- Closes the top or bottom of a wall-mounted electrical cabinet. Electricians cut conduit entries in it on site, anywhere, so it arrives blank.
- Datum: the outer face of the cabinet's back is z = 0, its middle x = 0, and the wall's outer face y = 0, inward negative.
- It fits into a folded sheet tray: side walls 1063.2 mm apart inside, the back's inner face at z = 1.9. The tray's front flanges have their outer face at z = 241 and leave 1017 mm between them.
- A front trim lies on the plane z = 241 and is held here by one M6 screw at x = 0, y = -14. The screw can't be reached from behind.
- It becomes a permanent part of the box and must earth through it.
- Dry indoor air.
- 4,000 a year.

The wall has to join the tray on three sides and carry a trim on the fourth, so I flange all four edges of one sheet. It is laser-cut and bent from 1.9 mm galvanised steel, which needs no paint indoors.

The outside width is 1063.2 mm, to sit between the tray's sides. The side and back flanges are 20 mm, enough lap for spot welds, and these also earth it. The front flange is 25 mm deep with its face at z = 241, level with the tray's flanges. It is 1016 mm long, so it drops between them with 0.5 mm to spare at each end. An 8.7 mm hole in it takes a self-clinching M6 nut, because nobody can hold a loose one behind.

Notches at the corners reach 0.5 mm past the bends, so neighbouring flanges fold without tearing. The face has no holes.

The part in FreeCAD (millimetres):

```python
"""End wall. Blank wall, flanged all round; conduit entries are cut on site."""

import math

import FreeCAD as App
import Part
from FreeCAD import Vector

GA14 = 1.9
RELIEF = 0.5  # corner notches reach this far past a bend
CLINCH_M6_HOLE = 8.7
BOX_W, BOX_L, BOX_D = 1067, 1494, 241
BOX_FLANGE, END_WALL_LAP = 25, 20
END_SCREW_Y = 733


def outline(corners):
    """A closed face with square corners, each given as a point and a radius; the last one is sharp."""
    edges = []
    last = corners[-1][0]
    for i, (p, radius) in enumerate(corners):
        back = (corners[i - 1][0] - p).normalize()
        ahead = (corners[(i + 1) % len(corners)][0] - p).normalize()
        a, b = p + back * radius, p + ahead * radius
        edges.append(Part.LineSegment(last, a).toShape())
        if radius:
            middle = p + (back + ahead) * (radius * (1 - math.sqrt(0.5)))
            edges.append(Part.Arc(a, middle, b).toShape())
        last = b
    return Part.Face(Part.Wire(edges))


def prism(axis, start, end, corners):
    """Extrudes an outline along an axis: y and z for "x", x and y for "z"."""
    if axis == "x":
        placed = [(Vector(start, p.x, p.y), radius) for p, radius in corners]
        return outline(placed).extrude(Vector(end - start, 0, 0))
    placed = [(Vector(p.x, p.y, start), radius) for p, radius in corners]
    return outline(placed).extrude(Vector(0, 0, end - start))


def fold(axis, start, end, line, t):
    """Sheet that is bent about an axis. The line follows the outer face and turns left, with the metal on its left."""
    points = [Vector(u, v, 0) for u, v in line]
    ways = [(b - a).normalize() for a, b in zip(points, points[1:])]
    face, back = [], []
    for p, before, after in zip(points, ways[:1] + ways, ways + ways[-1:]):
        q = p + Vector(0, 0, 1).cross(before + after) * (t / (1 + before.dot(after)))
        bent = before.cross(after).z > 0.5
        face.append((p, 2 * t if bent else 0))
        back.append((q, t if bent else 0))
    return prism(axis, start, end, face + back[::-1])


def setback(t):
    """From a flange's outer face to the end of its corner notch."""
    return 2 * t + RELIEF


x, notch = BOX_W / 2 - GA14, setback(GA14)
front = BOX_W / 2 - BOX_FLANGE - RELIEF

sides = fold("z", GA14 + notch, BOX_D - notch, [(x, -END_WALL_LAP), (x, 0), (-x, 0), (-x, -END_WALL_LAP)], GA14)
bottom = fold("x", notch - x, x - notch, [(-END_WALL_LAP, GA14), (0, GA14), (0, BOX_D / 2)], GA14)
top = fold("x", -front, front, [(0, BOX_D / 2), (0, BOX_D), (-BOX_FLANGE, BOX_D)], GA14)
wall = sides.multiFuse([bottom, top]).removeSplitter()

hole = Part.makeCylinder(CLINCH_M6_HOLE / 2, GA14, Vector(0, END_SCREW_Y - BOX_L / 2, BOX_D - GA14))
result = wall.cut(hole)
Part.show(result)
```
